- A robot's narrow metal foot stands in a bought running shoe. This piece must stop the heel from shifting in the shoe or slipping out of it.
- Datum: top of the foot plate, below the ankle's centre; y back, z up.
- Shoe inside: about 65 mm wide at y 38 and 45 at y 51, ending at y 57. It curves inward under its collar, whose edge is about 40 mm up.
- On the plate stand a lug (18 mm wide, y 12 to 20) and a post (20 mm wide, y 29 to 43, 30 high). On both sides of the post, rods end in eyes of 10 mm radius, centred at y 36, z 23.
- The shank's fork, 32 mm wide, swings above the plate with a 10 mm radius about an axis at y 0, z 23, and tilts 25 degrees to each side.
- The plate has holes for 2.9 mm screws from below at x ±17, y 24.
- 60 a year; dry roads.

The shoe's inside is a free curve and the foot's is all corners. Laser-sintered PA12 joins the two without a mould and is light at the end of the leg, where mass costs most.

The body is a block 11 mm high, which stays 2 mm below the rods' eyes and follows the shoe's inner surface. Behind y 50 a lip rises to 33 mm. There the shoe already curves inward, so the lip catches under the collar and the heel can't lift out.

A slot 21 mm wide takes lug and post with 0.5 mm beside the post, so the filler can be pushed on from behind with the foot assembled. In front of y 13 the slot widens to 46 mm, because the fork comes down beside the lug when the ankle rolls.

Two thread-forming screws from below hold it. Their 2.3 mm pilots go through the full 11 mm, of which the screws use 10.

The model, in CadQuery:

```python
"""Heel filler. Fills the shoe's counter round the heel, and catches under its collar.

Here z = 0 lies 11 mm above the top of the foot plate, which is at z = -11; x and y are the brief's.
"""

import math
import cadquery as cq

PILOT = 2.3  # for thread-forming screws of 2.9 in nylon
SHOE_ROWS = [(-59, -13, 13, -40, 28, 3.5), (-53, -25, 25, -48, 36, 3.8), (-38, -35, 35, -52, 39, 4), (0, -35, 35, -54, 36, 3.6), (34, -37, 37, -56, 35, 3), (68, -39, 39, -50, 24, 2.7), (100, -38, 38, -40, 16, 2.6),
             (124, -30, 30, -28, 12, 2.6), (135, -20, 20, -19, 9, 2.6), (139, -11, 11, -13, 5, 2.6)]  # heel to toe: forward, across, up
HEEL_Y = 36
HEEL_POST = 10
FOOT_Z = (-17, -11)
HEEL_SCREWS = (17, 24)


def even(rows, count):
    """Rows at even steps, on curves that pass through the given ones and never overshoot them."""
    steps = [math.hypot(b[0] - a[0], math.dist(a[1:5], b[1:5]) / 2) for a, b in zip(rows, rows[1:])]
    rates = [[(v - u) / h for u, v in zip(a, b)] for a, b, h in zip(rows, rows[1:], steps)]
    slopes = [rates[0], *([2 * p * q / (p + q) if p * q > 0 else 0 for p, q in zip(a, b)] for a, b in zip(rates, rates[1:])), rates[-1]]
    out = []
    for i in range(count):
        s, k = i * sum(steps) / (count - 1), 0
        while k < len(steps) - 1 and s > steps[k]:
            s, k = s - steps[k], k + 1
        t, h = s / steps[k], steps[k]
        out.append([(1 + 2 * t) * (1 - t) ** 2 * a + t * (1 - t) ** 2 * h * p + t * t * (3 - 2 * t) * b + t * t * (t - 1) * h * q for a, b, p, q in zip(rows[k], rows[k + 1], slopes[k], slopes[k + 1])])
    return out


def cross_section(z, x0, x1, y0, y1, fullness):
    """A closed curve between an ellipse (fullness 2) and an oblong."""
    points = []
    for k in range(32):
        c, s = math.cos((k + 5) * math.tau / 32), math.sin((k + 5) * math.tau / 32)
        r = (abs(c) ** fullness + abs(s) ** fullness) ** (-1 / fullness)
        points.append(cq.Vector((x0 + x1 + (x1 - x0) * r * c) / 2, (y0 + y1 + (y1 - y0) * r * s) / 2, z))
    return cq.Wire.assembleEdges([cq.Edge.makeSpline(points, periodic=True, parameters=list(range(33)))])


def skin(rows, wall=0, ends=(0, 0), count=18):
    """A smooth solid through rows. With a wall it is the room inside, whose two ends are drawn in by "ends"."""
    z0, z1 = rows[0][0], rows[-1][0]
    height = lambda z: z0 + ends[0] + (z - z0) * (z1 - z0 - sum(ends)) / (z1 - z0)
    return cq.Solid.makeLoft([cross_section(height(z), x0 + wall, x1 - wall, y0 + wall, y1 - wall, n) for z, x0, x1, y0, y1, n in even(rows, count)])


room = cq.Workplane(obj=skin(SHOE_ROWS, 2.3, (2.3, 2.3), 32)).rotate((0, 0, 0), (1, 0, 0), 90)

side = (
    cq.Workplane("YZ")
    .moveTo(0, FOOT_Z[1])
    .lineTo(70, FOOT_Z[1])
    .lineTo(70, 22)
    .lineTo(50, 22)
    .lineTo(50, 8)
    .threePointArc((42 + 8 * math.sqrt(0.5), 8 - 8 * math.sqrt(0.5)), (42, 0))
    .lineTo(0, 0)
    .close()
    .extrude(60, both=True)
)

post = cq.Workplane("XY", origin=(0, -10, FOOT_Z[1])).box(
    2 * HEEL_POST + 1, HEEL_Y + 17.5, 30 - FOOT_Z[1], centered=(True, False, False)
)

# the shank's fork swings here
fork = (
    cq.Workplane("XY", origin=(0, -10, FOOT_Z[1]))
    .box(46, 23, 30 - FOOT_Z[1], centered=(True, False, False))
    .edges("|Z")
    .fillet(3)
)

pilots = (
    cq.Workplane("XY", origin=(0, 0, FOOT_Z[0] + 3))
    .pushPoints([(s * HEEL_SCREWS[0], HEEL_SCREWS[1]) for s in (1, -1)])
    .circle(PILOT / 2)
    .extrude(14)
)

result = room.intersect(side).cut(post).cut(fork).cut(pilots)
```
